Your part locks a drone's folding arm open, by hand and without play. Measure x along the arm from the hinge pin's centre.

- The open joint is two half barrels that form a cone of 6° a side: 31.5 mm across at x = 7.5, 28.2 mm at x = 23. They end at x = 24, and the arm folds only once that end is free.
- The hinge knuckle reaches x = 8.
- A ring on the arm, 28 mm across, has two opposite lugs in line with the pin's direction. They are 6 mm wide, 31 mm across and lie at x = 40 to 44; their inner faces slope 7°.
- A rubber ring, 28.9 mm across, sits at x = 33.7.
- A Hall switch at x = 11, on the side away from the pin, must detect the locked state by a 2 × 2 mm magnet.

The joint passes 12 N m of bending at full thrust. Expect rain, grit and gloves. 80,000 a year.

Play disappears only if something wedges, so the bore repeats the 6° cone and the lugs' 7° ramps pull the sleeve onto it. The ramps hold by themselves while friction exceeds tan 7° = 0.12. Glass-filled nylon is stiff enough to try, and moulding forms the cone, ramps and grip together. How the sleeve shares the 12 N m with the hinge has to be tested.

- It runs from x = 9 to 46, clear of the knuckle.
- A 60° twist brings two 6.7 mm grooves in line with the lugs. The sleeve then slides 17 mm, which puts its edge at x = 26, 2 mm past the half barrels.
- About 20° of further twist is left for wear. That would take the magnet about 6 mm past the switch, so detection has to be tested over this range.
- Those 20° draw the sleeve only about 0.65 mm further on, which takes up 0.14 mm of diameter (2 × 0.65 × tan 6°). Over half barrels left as cast and painted, and with a bore to ordinary moulding limits, the fit could vary by more than that: a loose sleeve would reach the end of its twist with play left. So the bore's cone is held to ±0.05 mm across, dry as moulded, and its core is trimmed to that after the first shots. The designers of the two half barrels are asked to have the cone over the closed joint machined to ±0.03 mm across and left unpainted. The lugs' place counts too: 0.1 mm along the arm is worth 0.02 mm across. So the designer of their ring is asked to have it fitted to each sleeve: with the joint closed and the sleeve pushed home, its 20° still to spare, the ring is slid up to the ramps and bonded there. The slot for its dowel has to let it shift 0.6 mm either way along the arm: 0.38 mm for the fit (0.08 / (2 × tan 6°)) and 0.2 mm for the places of ramps and lugs. The program draws the ramps for lugs at x = 40, the middle of that range. At worst the sleeve then sits 0.38 mm nearer the knuckle. That leaves 0.62 mm of the 1 mm between them, or 0.13 mm of diameter. Wet nylon may swell by some 0.2%, which opens the 30 mm bore by 0.06 mm and leaves about 0.07 mm for wear, so the take-up has to be tested with soaked sleeves.
- Behind the cone the bore is about 28.7 mm at the rubber ring, which drags lightly.
- Twelve ribs, about 39 mm across, give grip. One of them holds the magnet's pocket.
- The bore is narrowest at x = 22.3, where the mould's two cores meet.

The part in CadQuery (millimetres):

```python
"""Lock sleeve. Twisted shut, its ramps drive its cone onto the half barrels; both lock themselves, and 20 degrees are left for wear."""

import math
import cadquery as cq

BARREL_D = 28
SCARF = 24
CONE = 6
RAMP = 7
SLEEVE_FROM, SLEEVE_TO, SLEEVE_D, SLEEVE_RIBS, SLEEVE_TWIST, SLEEVE_SLIDE = 9, 46, 39, 12, 60, 17
RING_FROM = 35.3
CATCH_X = 40  # the lugs' middle place: their ring is fitted to each sleeve, up to 0.6 either way
CATCH_W = 6
MAGNET_R = 17.7
sin, cos, tan = (lambda a, f=f: f(math.radians(a)) for f in (math.sin, math.cos, math.tan))


def turned(profile):
    """A profile of (x, radius) revolved about the X axis."""
    solid = cq.Workplane("XZ").polyline(profile).close().revolve(360, (0, 0, 0), (1, 0, 0))
    return solid.rotate((0, 0, 0), (1, 0, 0), 17)


def cone_r(x):
    """The radius at x of the cone on both half barrels, and in the sleeve that wedges them together."""
    return BARREL_D / 2 + (SCARF - x) * tan(CONE)


def ramp(side):
    """The slanted face on which a ledge of the sleeve meets a lug of the lock ring"""
    return cq.Plane(
        origin=(CATCH_X, -side * CATCH_W / 2, 0),
        xDir=(0, 0, 1),
        normal=(cos(RAMP), side * sin(RAMP), 0),
    )


SLEEVE_WAIST = CATCH_X - CATCH_W * tan(RAMP) - SLEEVE_SLIDE

# The bore's cone is held to 0.05 either way across, dry as moulded
r, outside = cone_r(SLEEVE_WAIST), SLEEVE_D / 2 - 1.1
sleeve = turned([
    (SLEEVE_FROM, cone_r(SLEEVE_FROM) + 0.4),
    (SLEEVE_FROM, outside),
    (SLEEVE_TO - 3, outside - 0.6),
    (SLEEVE_TO, 17.1),
    (SLEEVE_TO, r + 0.33),
    (SLEEVE_WAIST, r),
    (SLEEVE_FROM + 0.5, cone_r(SLEEVE_FROM + 0.5)),
])

ribs = (
    cq.Workplane("YZ", origin=(SLEEVE_FROM, 0, 0))
    .polarArray((16.5 + 21) / 2, 0, 360, SLEEVE_RIBS)
    .rect(21 - 16.5, 2 * 2.9)
    .extrude(SLEEVE_TO - SLEEVE_FROM, taper=1)
    .intersect(turned([
        (SLEEVE_FROM, 0),
        (SLEEVE_FROM, SLEEVE_D / 2 + 0.2),
        (SLEEVE_TO - 7, SLEEVE_D / 2 - 0.1),
        (SLEEVE_TO - 2, 17.4),
        (SLEEVE_TO - 2, 0),
    ]))
)
sleeve = sleeve.union(ribs)

# two grooves, and the ledges that turn behind the lock ring's lugs
half = CATCH_W / 2 + 0.35
depth = SLEEVE_TO - SLEEVE_WAIST
bayonet = (
    cq.Workplane("ZY", origin=(SLEEVE_TO, 0, 0))
    .rect(40, 2 * half)
    .extrude(depth, taper=0.55)
    .rotate((0, 0, 0), (1, 0, 0), -SLEEVE_TWIST)
)
for side in (1, -1):
    sector = (
        cq.Workplane("ZY", origin=(SLEEVE_TO, 0, 0))
        .polyline([(side * 2, 0), *[(side * 26 * cos(a), side * 26 * sin(a)) for a in (-36, 0, SLEEVE_TWIST)]])
        .close()
        .extrude(SLEEVE_TO - RING_FROM, taper=0.55)
    )
    bayonet = bayonet.union(sector.intersect(cq.Workplane(ramp(side)).rect(100, 100).extrude(50)))
bayonet = bayonet.intersect(turned([
    (SLEEVE_TO, 0),
    (SLEEVE_TO, 31.8 / 2),
    (SLEEVE_WAIST, 31.8 / 2 - depth * tan(0.55)),
    (SLEEVE_WAIST, 0),
]))
sleeve = sleeve.cut(bayonet)

magnet = cq.Workplane("YZ", origin=(SLEEVE_FROM, -MAGNET_R, 0)).circle(2.1 / 2).extrude(2)
sleeve = sleeve.cut(magnet)

result = sleeve
```
